At the core of a four-finger air-driven hand, one part holds four finger arms and shares the air among them. Heights count from the robot's flange.

- Below: an adapter with a 50 mm bore and a ring seat, 45 to 50 mm across, at 14 mm. M4 x 12 screws come in radially at 21 mm height, at 0, 90, 180 and 270°, their heads seated at radius 30 mm. A 5 mm pin at radius 13 mm and 45° stands 4 mm above the seat.
- Above: four arms at the same angles, undersides at 35 mm. Each is 16 mm wide and begins at radius 13 mm. Its air port is at radius 19 mm, inside a 3 x 1 mm O-ring that sits in the arm's underside and seals on this part, with M3 threads 5 mm to either side. The arms lie loose, up to 0.25 mm out of place, when this part is lowered onto them.
- Air: 5 bar, from an M5 fitting at 225°, 30 mm high, seated at radius 21.5 mm.
- At 45, 135 and 315°, light guides and wires pass outside radius 22 mm.
- Each arm brings 1.7 N m of outward tipping.
- Yearly need: 200.

Air and structure can share one block, which saves hoses. I turn it from 6061 to 49.94 mm, mill it, drill it in a jig and anodise it.

Pockets 2.5 mm deep and 16.1 mm wide locate the arms. Their edges widen by 0.8 mm, enough to catch an arm that lies 0.25 mm off. M3 screws come from below, with heads sunk 3.5 mm. An arm tips about the block's edge, 6 mm from its screws: 1.7 N m pulls 280 N on the pair.

Two crossed 4.2 mm drillings at 30 mm height each reach both opposite risers. A third comes from the inlet to the centre. The crossed pair's two mouths are threaded M5 for plugs, and the pair passes between the screw holes with 1.2 mm of metal on each side.

Four flats at radius 21.5 mm seat the fitting and let guides and wires by. The pin's hole has 0.1 mm of play and a chamfer.

CAD program (FreeCAD, mm):

```python
"""Carrier. Holds the four arms in pockets, and splits the air between them by two crossed drillings"""

import math
import FreeCAD as App
import Part
from FreeCAD import Vector

ARMS = (0, 90, 180, 270)
VALLEYS = (45, 135, 225, 315)
CLEAR = {2.5: 2.7, 3: 3.4, 4: 4.5, 6: 6.6}
PITCH = {3: 0.5, 4: 0.7, 5: 0.8}
LOCK_Z, LOCK_THREAD, LOCK_DRILL = 21, 9, 11  # radial screws
KEY_AT = VALLEYS[0]
KEY_R = 13
KEY_D = 5
KEY_PLAY = 0.1
KEY_HOLE_DEEP = 5
CARRIER_D, CARRIER_Z, CARRIER_TOP, CARRIER_FLAT, CARRIER_PLAY = 50, 14, 37.5, 21.5, 0.06
POCKET_CORNER, POCKET_LEAD = 3.3, 0.8
AIR_Z = 30
AIR_D = 4.2
RISER_D = 2.5
PORT_THREAD = 5.3
BLANK_THREAD = 4.2
INLET_AT = VALLEYS[2]
BLANKS_AT = ARMS[:2]
BOLT_R, BOLT_Y, BOLT_SINK, BOLT_SINK_D = 19, 5, 3.5, 6  # each riser lies between two bolts
ARM_Z = 35
ARM_IN = 13
ARM_W = 16
SEAT_PLAY = 0.1


def turned(angle):
    return App.Rotation(Vector(0, 0, 1), angle)


def radial(angle, r, z):
    """A place at radius r whose z points away from the hand's axis."""
    return App.Placement(turned(angle).multVec(Vector(r, 0, z)), turned(angle + 90) * App.Rotation(Vector(1, 0, 0), 90))


def polar(r, angle):
    return r * math.cos(math.radians(angle)), r * math.sin(math.radians(angle))


def outline(points):
    """A half section in (radius, z), for a revolve. It stands in a valley, so the flats remove the seam."""
    corners = [Vector(*polar(r, VALLEYS[0]), z) for r, z in points]
    return Part.Face(Part.makePolygon(corners + corners[:1]))


def carrier_section():
    r = (CARRIER_D - CARRIER_PLAY) / 2
    return [(0, CARRIER_Z), (r - 0.8, CARRIER_Z), (r, CARRIER_Z + 0.8), (r, CARRIER_TOP - 0.5), (r - 0.5, CARRIER_TOP), (0, CARRIER_TOP)]


def bolt_spots():
    return [turned(a).multVec(Vector(BOLT_R, side * BOLT_Y, CARRIER_Z)) for a in ARMS for side in (1, -1)]


def pocket_outline(z, grow=0.0):
    """Takes the inner end of a carrier arm, and is open to the outside."""
    x = ARM_IN - SEAT_PLAY / 2 - grow
    far = ARM_IN + CARRIER_D / 2
    y = (ARM_W + SEAT_PLAY) / 2 + grow
    r = POCKET_CORNER + grow
    k = r * (1 - math.sqrt(0.5))
    a, b = Vector(far, -y, z), Vector(far, y, z)
    c, d = Vector(x + r, y, z), Vector(x, y - r, z)
    e, f = Vector(x, r - y, z), Vector(x + r, -y, z)
    return Part.Wire([
        Part.LineSegment(a, b).toShape(),
        Part.LineSegment(b, c).toShape(),
        Part.Arc(c, Vector(x + k, y - k, z), d).toShape(),
        Part.LineSegment(d, e).toShape(),
        Part.Arc(e, Vector(x + k, k - y, z), f).toShape(),
        Part.LineSegment(f, a).toShape(),
    ])


def air_drillings():
    """Mouth, depth and thread length of the carrier's three drillings, which meet on its axis."""
    across = CARRIER_D / 2 + BOLT_R + RISER_D / 2
    return [*[(radial(a, CARRIER_D / 2, AIR_Z), across, BLANK_THREAD) for a in BLANKS_AT], (radial(INLET_AT, CARRIER_FLAT, AIR_Z), CARRIER_FLAT - 1, PORT_THREAD)]


def drilling(mouth, r, deep):
    """A cylinder that goes inwards from its mouth."""
    return Part.makeCylinder(r, deep, Vector(0, 0, -deep)).transformed(mouth.toMatrix())


carrier = outline(carrier_section()).revolve(Vector(0, 0, 0), Vector(0, 0, 1), 360)

for a in VALLEYS:
    flat = Part.makeBox(CARRIER_D, CARRIER_D, 10, Vector(-CARRIER_D / 2, -CARRIER_D / 2, 0))
    carrier = carrier.cut(flat.transformed(radial(a, CARRIER_FLAT, AIR_Z).toMatrix()))

pocket = Part.Face(pocket_outline(ARM_Z)).extrude(Vector(0, 0, CARRIER_TOP - ARM_Z))
lead = Part.makeLoft([pocket_outline(CARRIER_TOP - POCKET_LEAD + grow, grow) for grow in (0, POCKET_LEAD)], True, True)
for a in ARMS:
    carrier = carrier.cut(pocket.rotated(Vector(0, 0, 0), Vector(0, 0, 1), a))
    carrier = carrier.cut(lead.rotated(Vector(0, 0, 0), Vector(0, 0, 1), a))

for p in bolt_spots():
    carrier = carrier.cut(Part.makeCylinder(CLEAR[3] / 2, CARRIER_TOP, p))
    carrier = carrier.cut(Part.makeCylinder(BOLT_SINK_D / 2, BOLT_SINK, p))

key = Vector(*polar(KEY_R, KEY_AT), CARRIER_Z)
carrier = carrier.cut(Part.makeCylinder((KEY_D + KEY_PLAY) / 2, KEY_HOLE_DEEP, key))
carrier = carrier.cut(Part.makeCone((KEY_D + KEY_PLAY) / 2 + 0.5, (KEY_D + KEY_PLAY) / 2, 0.5, key))

for a in ARMS:  # M4
    mouth = radial(a, CARRIER_D / 2, LOCK_Z)
    carrier = carrier.cut(drilling(mouth, 2, LOCK_THREAD))
    carrier = carrier.cut(drilling(mouth, (4 - PITCH[4]) / 2, LOCK_DRILL))

for mouth, deep, thread in air_drillings():  # M5
    carrier = carrier.cut(drilling(mouth, AIR_D / 2, deep))
    carrier = carrier.cut(drilling(mouth, 2.5, thread))
    point = Part.makeCone(0, AIR_D / 2, 0.3 * AIR_D, Vector(0, 0, -deep - 0.3 * AIR_D))  # the drill's point
    carrier = carrier.cut(point.transformed(mouth.toMatrix()))

for a in ARMS:
    carrier = carrier.cut(Part.makeCylinder(RISER_D / 2, ARM_Z - AIR_Z, Vector(*polar(BOLT_R, a), AIR_Z)))

result = carrier.removeSplitter()
Part.show(result)
```
